- Right half of the housing between a robot's mast and its nodding head.
- Datum: tilt axis at the seam; x right, y rearward, z up, mm.
- Bush: 12 across, 6 deep under an 18 mm flange that seats at x 40.
- Mast tube: 54 x 40, facetted, centred at y 12, top at z -17; pilot hole in its side at z -27.5 for a 3.5 mm screw.
- Left half: takes a 2.9 mm screw at y 20, z 18.5.
- A servo reaches to x 13, from y -10 to 30, z ±10.
- Head bracket: its 2 mm ear starts at x 44, radius 20, but is cut back to radius 11.4 for 63° above and below straight rearward. It must stop 33° either way; its base passes 26 ahead of the axis. A 40 mm washer covers the ear from x 46, and the pivot's flange, 24 across, turns between bush and ear.
- Leads leave forward between x 0 and 20, and swing with the head.
- Load: 5.9 N m on the head at a stop, shared with the left half.
- Visible, indoors; 2,000 a year.

A hollow, visible shape with a bearing seat and screw bosses is a moulding. PC-ABS resists knocks better than plain ABS. The half parts on its seam and everything draws sideways, so wells and bosses need no slides.

Walls are 2.2 mm. The front is a 23.5 mm radius round the tilt axis, which clears the bracket's base by 2.5 mm. The neck flares at 45° from 44 mm wide at the chin to 80 mm.

A 16 mm boss seats the bush. Below, the tube enters by 27 mm. A collar at its end, the screw's boss and the chin's rim hold it with 0.1 mm of play; between them the walls stand clear, and the flare leaves its sides bare for the lowest 5 mm. Screws sit in wells, one into the tube and one into the left half. A slot from the seam to x 23, 26 mm high in the skin and at least 22 mm clear where the leads pass, lets them swing.

Outside, behind the axis, a hollow lug stands 5.6 mm proud and stops the ear. Half of 5.9 N m at 16.4 mm radius is 180 N. The lug overlaps the ear by 1.6 x 7.1 mm: 16 MPa.

The model, in CadQuery:

```python
"""Neck right."""

import math
import cadquery as cq

DRAFT = 1  # degrees, on moulded walls
PIN_DRAFT = 0.6  # degrees, on ribs, bosses and bores
GAP = 0.2  # between mouldings
TUBE_W = 54
TUBE_D = 40
STRIPE = 12
FACET = 7.5
TUBE_R = 4
CROWN = 0.1  # draft across the stripe of a moulding
LINING_T = 1
TILT_AHEAD = 12
NECK_W, NECK_CHIN_W, NECK_DROP, NECK_WALL = 80, 44, 44, 2.2
NECK_R, NECK_BACK, NECK_TOP, TUBE_END = 23.5, 45, 30, -17  # from the tilt axis
NECK_SCREW_Z, NECK_BOLT, NECK_SLOT = -27.5, (20, 18.5), (23, 34)
EAR_R = 20
LUG_R = 12.8
LUG_HALF = 30
SHAFT_X = 43
YOKE_T = 2
YOKE_X = SHAFT_X + LINING_T + YOKE_T


def tan(degrees):
    return math.tan(math.radians(degrees))


def radial(r, degrees):
    return r * math.cos(math.radians(degrees)), r * math.sin(math.radians(degrees))


def mirrored(half):
    """A whole outline from its right half, which runs anticlockwise."""
    return half + [(-p[0], *p[1:]) for p in reversed(half) if p[0]]


def inset(points, by):
    """An anticlockwise outline, moved inward; the radii of its corners follow."""
    moved = []
    for before, point, after in zip(points[-1:] + points[:-1], points, points[1:] + points[:1]):
        a, b, c = (cq.Vector(*p[:2]) for p in (before, point, after))
        u, v = (b - a).normalized(), (c - b).normalized()
        to = b + cq.Vector(-u.y - v.y, u.x + v.x) * (by / (1 + u.dot(v)))
        moved.append((to.x, to.y, *(max(r - math.copysign(1, u.cross(v).z) * by, 0.3) for r in point[2:])))
    return moved


def outline(points):
    """A sketch through corners (x, y) or (x, y, radius)."""
    sketch = cq.Sketch().polygon([p[:2] for p in points + points[:1]])
    for x, y, r in (p for p in points if len(p) > 2):
        sketch = sketch.reset().vertices(cq.NearestToPointSelector((x, y, 0))).fillet(r)
    return sketch.reset()


def box_corners(w, h, at=(0, 0)):
    return [(at[0] + a * w / 2, at[1] + b * h / 2) for a, b in ((1, -1), (1, 1), (-1, 1), (-1, -1))]


def drafted(points, x, high, draft=DRAFT):
    """Extrudes a side view (y, z) from x with draft: it narrows as it leaves the plane, to either side."""
    end = outline(inset(points, abs(high) * tan(draft))).moved(cq.Location((0, 0, high)))
    return cq.Workplane("YZ", origin=(x, 0, 0)).placeSketch(outline(points), end).loft(ruled=True)


def post(d, high, at, draft=PIN_DRAFT):
    """A boss or cored hole of diameter d, which runs outward along x and narrows toward its far end."""
    return cq.Solid.makeCone(d / 2, d / 2 - high * tan(draft), high, cq.Vector(*at), cq.Vector(1, 0, 0))


def mast_section(grow=0.0, y=0.0, crown=0.0):
    """Corners of the tube's outline, grown by so much, about y."""
    w, d = TUBE_W / 2, TUBE_D / 2
    half = [(STRIPE / 2, -d), (w, FACET - d, TUBE_R), (w, d - FACET, TUBE_R), (STRIPE / 2, d)]
    corners = mirrored([(0, -d - crown), *half, (0, d + crown)] if crown else half)
    return [(p[0], p[1] + y, *p[2:]) for p in inset(corners, -grow)]


def neck_profile(depth, x):
    front, back = TILT_AHEAD - TUBE_D / 2 - NECK_WALL - 0.5, TILT_AHEAD + TUBE_D / 2 + NECK_WALL + 0.5
    body = [(front, -NECK_DROP), (back, -NECK_DROP), (NECK_BACK, TUBE_END - 3, 15), (NECK_BACK, NECK_TOP, 20), (8, NECK_TOP, 16), (front, 16)]
    return outline(inset(body, depth)).circle(NECK_R - depth).clean().moved(cq.Location((0, 0, x)))


def neck_body(depth):
    """One side of the neck as a solid, depth under its skin."""
    half = NECK_W / 2 - depth
    taper = half * tan(DRAFT)
    chin, rise = NECK_CHIN_W / 2 - depth * math.sqrt(2), NECK_W
    front_view = outline(mirrored([(chin - 1, -NECK_DROP - 1), (chin + rise, rise - NECK_DROP)]))
    return (
        cq.Workplane("YZ")
        .placeSketch(neck_profile(depth, 0), neck_profile(depth + taper, half - 2), neck_profile(depth + taper + 2, half))
        .loft(ruled=True)
        .intersect(cq.Workplane("XZ").placeSketch(front_view).extrude(NECK_W, both=True))
    )


half = NECK_W / 2

room = (
    neck_body(NECK_WALL)
    .cut(drafted(box_corners(NECK_BACK + NECK_R, 3.4, at=((NECK_BACK - NECK_R) / 2, TUBE_END + 0.7)), half, -half, PIN_DRAFT))  # collar round the tube's end
    .cut(post(16, 7, (half - 7, 0, 0), -DRAFT))
    .cut(post(11, half - TUBE_W / 2, (TUBE_W / 2, TILT_AHEAD, NECK_SCREW_Z), -DRAFT))
    .cut(post(9.8, half, (0, *NECK_BOLT), -PIN_DRAFT))
    .union(post(3.2, NECK_WALL + 0.1, (0, *NECK_BOLT), 0.5))
)

# the tube's seat
seat = (
    cq.Workplane("XY", origin=(0, 0, TUBE_END + 1))
    .placeSketch(outline(mast_section(0.1, TILT_AHEAD, CROWN)))
    .extrude(-NECK_DROP)
    .intersect(drafted(box_corners(NECK_W, NECK_DROP, at=(TILT_AHEAD, TUBE_END + 0.28 - NECK_DROP / 2)), 0, TUBE_W / 2 + 1, PIN_DRAFT))
)
tube_bore = (
    cq.Workplane("XY", origin=(0, 0, TUBE_END))
    .placeSketch(outline(mast_section(-3, TILT_AHEAD, CROWN)))
    .extrude(4)
)

# The seat of the bush, and the wells of the screws that go in from outside.
bush_seat = (
    cq.Workplane("XY")
    .polyline([(half - 7, 0), (half - 7, 5.97), (half - 0.4, 6.04), (half, 6.4), (half, 0)])
    .close()
    .revolve(360, (0, 0, 0), (1, 0, 0))
)
screw_well = post(7.2, NECK_W / 4, (TUBE_W / 2 + NECK_WALL, TILT_AHEAD, NECK_SCREW_Z), -PIN_DRAFT)
bolt_well = post(6.2, NECK_W / 2, (NECK_WALL, *NECK_BOLT), -PIN_DRAFT)
screw_hole = (
    cq.Workplane("YZ", origin=(TUBE_W / 2, TILT_AHEAD, NECK_SCREW_Z))
    .circle(1.9)
    .extrude(NECK_WALL, both=True)
)

lug = [radial(EAR_R, k * LUG_HALF / 3) for k in (-3, -1, 1, 3)] + [radial(LUG_R, k * LUG_HALF) for k in (1, 0, -1)]  # stops the bracket's ear at either end of the tilt

neck = (
    neck_body(0)
    .cut(room)
    .cut(seat)
    .cut(tube_bore)
    .cut(bush_seat)
    .cut(screw_well)
    .cut(bolt_well)
    .cut(screw_hole)
    .cut(drafted(box_corners(14, NECK_SLOT[1] - 8, at=(-NECK_R, 3)), 0, NECK_SLOT[0]))  # the cables swing in this slot
    .union(drafted(lug, half, YOKE_X - 2 * GAP - half, PIN_DRAFT))
    .cut(drafted(inset(lug, NECK_WALL), YOKE_X, half - YOKE_X, PIN_DRAFT))
)

result = neck
```
